Closes the sloping side of the flared foot on a robot's post.

- Datum: the post's outer face and the top of its floor plate.
- Two upright triangular plates, each 8 mm thick, run from 985 mm up the post to 520 mm out on the floor plate. Their middles are 148 mm apart. The post is 200 mm wide.
- The cover ties the triangles together along their slope, from the post to the floor plate.
- Sideways load: a tenth of the 1,200 kg that hangs on the robot, acting 2.8 m up and shared by two posts. That is about 1.7 kN·m each.
- Slurry must not collect on or in the flare.
- 24 a year.

The slope of the two triangles is √(520² + 985²) = 1,114 mm long, and that is the cover's length. It is a plain rectangle of 8 mm S235, 1,114 × 180 mm, laser cut.

The width gives a 12 mm ledge outside each triangle, enough for a fillet weld from outside. It also stays inside the post's 200 mm.

The ends are cut square, with no bevel, so each touches only along its inner edge. At the post that leaves a groove 7 mm wide and 4 mm deep, which holds slurry and lets it seep into the flare. At the floor plate it leaves a slot that opens to 4 mm. Welded to the triangles alone, the cover therefore misses the slurry need. So I have both ends welded right across too, to the post and to the floor plate, before the stand is painted. The weld at the post fills the groove and slopes outward, so that slurry runs off down the cover. The welds along the triangles run unbroken, and with the end welds they shut the flare.

Strength is no issue: even the whole 1.7 kN·m on the slope's lever of 460 mm is 3.7 kN on a section of 1,440 mm², or about 3 MPa. I keep 8 mm so that cover and triangles come from the same sheet.

CAD program (CadQuery, mm):

```python
"""Flare cover, drawn flat: X runs down the slope from the post, Y = 0 is the post's middle, and Z = 0 lies on the triangles."""

import math
import cadquery as cq

THIN = 8
FLARE_W, FLARE_H = 520, 985

length = THIN

# both square ends are welded right across, to the post and the floor plate
result = cq.Workplane("XY").box(math.hypot(FLARE_W, FLARE_H), 180, length, centered=(False, True, False))
```
